A part is needed to close the left end of a drone's tailplane and carry the fin there. Datum: x aft from the leading edge, y outward from the end of the rear spar, z from the chord plane.

- Section: symmetrical, chord 290, 11.5% thick, under 0.8 mm skins. The leading-edge strip ends at x 8; the spar's end fills x 206 to 212.
- A 20 mm carbon tube at x 90 ends at y 10.
- The fin's inner face is at y 26 on the chord plane and leans inward by 6.5° toward the top.
- Two M4 screws come through the fin at x 90 and 187, square to its face. They leave its inner face 1.1 mm below the chord plane.
- A servo, 40 x 20, stands 7 mm out of that face, centred at x 133. Its lead runs inboard.
- Side load on the fin: about 60 N, 107 mm above the screws.
- It must be light, as it sits at the tail. 40 a year.

The part combines an aerofoil outline, a leaning face, a blind socket and a servo pocket. Sintered PA12 makes all of these in one piece without a tool, which suits 40 a year.

The outer face leans 6.5° to meet the fin. Two holes, 12 mm deep and square to that face, are for heat-set M4 inserts. They are 5.6 mm wide, as the usual M4 insert needs; 5 mm would be 0.6 mm too tight. The fin's load makes 6.4 N m, which the screws hold against the face's edge, about 14 mm away. That is roughly 230 N each, and 260 N when the load pulls outward and adds its own 60 N.

A socket 10 mm deep takes the carbon tube and stops 4 mm short of the front insert's hole.

Only the parts round the tube and at the spar reach in to y 0. Elsewhere the inner side is cut back by 8 mm, and three windows leave 2.5 mm walls under the skins. The largest window also passes the servo's body and lead; the servo's pocket thins the wall below it to 1.3 mm at the rear inner corner.

The model, in CadQuery:

```python
"""Left tail tip. x points forward from the leading edge, so the brief's x is negative here; y counts from the tailplane's middle, so the brief's y 0 is y 612."""

from math import cos, radians, sin, sqrt
import cadquery as cq

PLY = 6
SKIN, TAIL_SKIN = 1, 0.8
GLUE = 0.15
WEDGE_CHORD = 75
HINGE_GAP = 3
HORN_H = 40
SERVO_BELOW = 27
SERVO_OFFSET = 10
SERVO_POCKET = (41, 21)
ARM_Z = 11.5
ARM_T = 4
STUD_H = 8.5
BALL_Z = ARM_Z + ARM_T + STUD_H
SHORT_LINK = 72
TAIL_CHORD = 290
TAIL_THICK = 0.115
TAIL_HINGE_X = WEDGE_CHORD - TAIL_CHORD
TAIL_TUBE_X = -90
TAIL_TUBE_D = 20
TAIL_TUBE_HALF = 622
TAIL_NOSE_X = -8
TAIL_TIP_Y, TAIL_TIP_WINDOWS = 612, ((-11, -40), (-43, -76), (-104, -180))  # inner face of the tip rib
TIP_RELIEF = 8
FIN_Y = 648
FIN_CANT = 6.5
FIN_THICK = 19.8
FIN_FACE = FIN_THICK / 2 + 0.05  # over the paint
FIN_SCREW_X = (TAIL_TUBE_X - TAIL_HINGE_X, 28)
LENGTH = 40  # before the cut along the fin


def along(points, x):
    """Height of a polyline at x."""
    points = sorted(points)
    for (x0, z0), (x1, z1) in zip(points, points[1:]):
        if x <= x1:
            break
    return z0 + (z1 - z0) * (x - x0) / (x1 - x0)


def foil(chord, thick, inset, count):
    """The upper line of a symmetric four-digit aerofoil from nose to tail, inset from the outside."""

    def spot(s):
        u = s * s
        half = 5 * thick * (0.2969 * s - 0.126 * u - 0.3516 * u**2 + 0.2843 * u**3 - 0.1036 * u**4)
        return cq.Vector(-chord * u, chord * half + SKIN * u + GLUE)

    points = []
    for s in (k / count for k in range(count)):
        way = (spot(s + 1e-6) - spot(s)).normalized()
        points.append((spot(s).x - inset * way.y, spot(s).y + inset * way.x))
    return [*points, (-chord, max(SKIN - inset, 0) + GLUE / 2)]


def tail_line(inset=TAIL_SKIN + GLUE, count=20):
    return foil(TAIL_CHORD, TAIL_THICK, inset, count)


def tail_z(x):
    return along(tail_line(count=120), x)


def station(y):
    """The plane of a rib: x forward, y up."""
    return cq.Workplane("XZ", origin=(0, y, 0))


FIN_SERVO_X = sqrt(SHORT_LINK**2 - (HORN_H - BALL_Z - FIN_FACE) ** 2)
TAIL_SPAR_X = TAIL_HINGE_X + HINGE_GAP  # its rear face


def tail_section():
    """The whole section, a fair line of arcs, each through three of the points."""
    upper = tail_line()
    lower = [(x, -z) for x, z in upper]
    section = station(TAIL_TIP_Y).moveTo(*lower[0])
    for k in range(1, len(lower) - 1, 2):
        section = section.threePointArc(lower[k], lower[k + 1])
    section = section.lineTo(*upper[-1])
    upper.reverse()
    for k in range(1, len(upper) - 1, 2):
        section = section.threePointArc(upper[k], upper[k + 1])
    return section.close()


# the fin's inner face, with z pointing away from the tailplane
cant = radians(FIN_CANT)
inward = cq.Workplane(
    cq.Plane(
        origin=(TAIL_HINGE_X, FIN_Y - FIN_FACE * cos(cant), -FIN_FACE * sin(cant)),
        xDir=(1, 0, 0),
        normal=(0, cos(cant), sin(cant)),
    )
)

tip = tail_section().extrude(-LENGTH)
tip = tip.intersect(
    cq.Workplane(origin=((TAIL_NOSE_X + TAIL_SPAR_X) / 2, TAIL_TIP_Y, 0)).box(
        TAIL_NOSE_X - TAIL_SPAR_X, 3 * LENGTH, 60
    )
)
for front, rear in TAIL_TIP_WINDOWS:
    top = [(x, tail_z(x) - 2.5) for x in (front, (front + rear) / 2, rear)]
    window = station(TAIL_TIP_Y).polyline([*top, *((x, -z) for x, z in reversed(top))]).close()
    tip = tip.cut(window.extrude(-LENGTH))
tip = tip.cut(inward.box(2 * TAIL_CHORD, 100, LENGTH, centered=(True, True, False), combine=False))

for front, rear in ((0, TAIL_TIP_WINDOWS[1][1]), (TAIL_TIP_WINDOWS[2][0], TAIL_SPAR_X + PLY + 2)):
    tip = tip.cut(
        cq.Workplane(origin=((front + rear) / 2, TAIL_TIP_Y, 0)).box(front - rear, 2 * TIP_RELIEF, 40)
    )

tip = (
    tip.copyWorkplane(station(TAIL_TIP_Y))
    .pushPoints([(TAIL_TUBE_X, 0)])
    .hole(TAIL_TUBE_D + 2 * GLUE, TAIL_TUBE_HALF - TAIL_TIP_Y)
)
tip = (
    tip.copyWorkplane(inward)
    .pushPoints([(x, 0) for x in FIN_SCREW_X])
    .hole(5.6, 12)  # for a heat-set M4 insert
)
tip = (
    tip.copyWorkplane(inward)
    .pushPoints([(FIN_SERVO_X + SERVO_OFFSET, 0)])
    .rect(*SERVO_POCKET)
    .cutBlind(-(SERVO_BELOW - FIN_THICK + 2))
)

result = tip
```
